- Shields three light barriers from grease, dirt and stray light, below the channel in which a slide's drive screw runs.
- Datum: centre of the middle barrier, on the circuit board's top. Plus y points toward the drive screw.
- Barriers: 4 x 5 x 4 high, at x 0 and ±28.7, each with a slot 2 wide and 2.8 deep along x.
- A steel blade, 0.46 thick and 6 wide, sweeps ±27 mm through them at y 0. Its tip is 1.9 above the board.
- Channel floor: from 2.1 to 4.5 above the board. Its opening is 65.2 x 8, with a bay at the middle toward the screw, out to y 6.1, narrowing from 18 to 11 mm. All of it has to be closed.
- A nut block passes 5.3 above the board, from y 0.4 toward the screw. From that edge its flank rises 25° from upright, out over the other side. The nut's flange follows at the same height, its lower corner rounded 1.5 about y 1.1, 6.8 above the board, and leans out likewise. Grease runs down the channel wall on the other side.
- 300 a year, fitted from below with the board.

Black acetal blocks light, insulates on a live board and mills easily, which suits 300 a year.

The body fills the floor's opening with 0.1 mm all round, bay included, and stands 4.9 mm high, 0.4 mm under the passing nut block. Lugs 2.5 mm long at both ends reach under the floor, so the piece is trapped between floor and board and needs no screws.

Three cells, 4.6 x 6 x 4.1 mm, fit over the barriers with a 0.8 mm roof. The only opening is a slit 1.6 mm wide and 62 mm long; the blade sweeps 60. Between the barriers the slit has a floor 1.2 mm above the board, 0.7 mm below the blade's tip, so dirt that falls in stays off the board there. A kerb 1 mm high runs along the wall side of the slit and holds back grease. The nut block and the nut's flange lean out over the kerb, but clear it by 0.8 and 0.6 mm.

CAD program (FreeCAD, mm):

```python
"""Sensor shroud. Stands on the board and fills its window in the channel's floor; only the blade's slit is open to grease, dirt and light"""

import math

import FreeCAD as App
import Part
from FreeCAD import Vector

TRAVEL = 25  # usable, each way from the middle
LIMIT = TRAVEL + 0.7  # where the limit sensors trip
STROKE = TRAVEL + 2  # to the hard stops
FLAG_X = -3.5
BEAM_Y = -7.5
BLADE_W = 6
SENSOR_XS = [FLAG_X + s * (LIMIT + BLADE_W / 2) for s in (-1, 0, 1)]
SENSOR_H = 4
SENSOR_SLOT = 2.8
BOARD_SEAT = 2.5
PARTS_Z = 4.6
POCKET_R = 2
SHROUD_L = 65
SHROUD_W = 7.8
SHROUD_H = 4.9
SHROUD_LUG = 2.5
BAY_HALF, BAY_ROOT, BAY_Y = 5.5, 9, -1.5  # the flag and its screws go in through this bay of the shroud's window
SLIT_W, SLIT_L, KERB_W, KERB_H = 1.6, 2 * STROKE + BLADE_W + 2, 1.2, 1
CELL_L, CELL_W, CELL_H, CELL_R = 4.6, 6, 4.1, 0.8  # room for a sensor in the shroud


def both_sides(half):
    """A closed outline from its right half."""
    return half + [(-u, v) for u, v in reversed(half)]


def rounded_face(outline, radius):
    """A face in XY from a closed outline, with all its corners rounded."""
    points = [Vector(u, v, 0) for u, v in outline]
    arcs = []
    for i, corner in enumerate(points):
        back = (points[i - 1] - corner).normalize()
        ahead = (points[(i + 1) % len(points)] - corner).normalize()
        half_angle = back.getAngle(ahead) / 2
        reach = radius / math.tan(half_angle)
        middle = (back + ahead).normalize() * (radius / math.sin(half_angle) - radius)
        arcs.append((corner + back * reach, corner + middle, corner + ahead * reach))
    edges = []
    for i, (start, middle, end) in enumerate(arcs):
        edges.append(Part.Arc(start, middle, end).toShape())
        edges.append(Part.LineSegment(end, arcs[(i + 1) % len(arcs)][0]).toShape())
    return Part.Face(Part.Wire(edges))


def rounded_rectangle(length, width, radius):
    return rounded_face(both_sides([(length / 2, -width / 2), (length / 2, width / 2)]), radius)


def shroud_outline(play=0):
    """About the middle sensor; with play, the shroud's window in the channel's floor."""
    end, side = SHROUD_L / 2 + play, SHROUD_W / 2 + play
    half = [(end, -side), (end, side), (BAY_ROOT + play / 2, side), (BAY_HALF + play / 2, BAY_Y - BEAM_Y + play)]
    return rounded_face(both_sides(half), POCKET_R + play)


shroud = shroud_outline().extrude(Vector(0, 0, SHROUD_H))

# Lugs that reach under the floor, and a kerb against what runs down the channel's wall
lugs = rounded_rectangle(SHROUD_L + 2 * SHROUD_LUG, SHROUD_W, POCKET_R).extrude(Vector(0, 0, PARTS_Z - BOARD_SEAT))
shroud = shroud.fuse(lugs).removeSplitter()
kerb = Part.makeBox(SHROUD_L, KERB_W, KERB_H, Vector(-SHROUD_L / 2, -SLIT_W / 2 - KERB_W, SHROUD_H))
shroud = shroud.fuse(kerb).removeSplitter()

# A cell for each sensor, and the slit, which has a floor between them
cell = rounded_rectangle(CELL_L, CELL_W, CELL_R).extrude(Vector(0, 0, CELL_H))
shroud = shroud.cut([cell.translated(Vector(x - FLAG_X, 0, 0)) for x in SENSOR_XS])

r = SLIT_W / 2
u = SLIT_L / 2 - r
z = SENSOR_H - SENSOR_SLOT
slit = Part.Wire([
    Part.LineSegment(Vector(-u, -r, z), Vector(u, -r, z)).toShape(),
    Part.Arc(Vector(u, -r, z), Vector(u + r, 0, z), Vector(u, r, z)).toShape(),
    Part.LineSegment(Vector(u, r, z), Vector(-u, r, z)).toShape(),
    Part.Arc(Vector(-u, r, z), Vector(-u - r, 0, z), Vector(-u, -r, z)).toShape(),
])
shroud = shroud.cut(Part.Face(slit).extrude(Vector(0, 0, SHROUD_H))).removeSplitter()

result = shroud
Part.show(result)
```
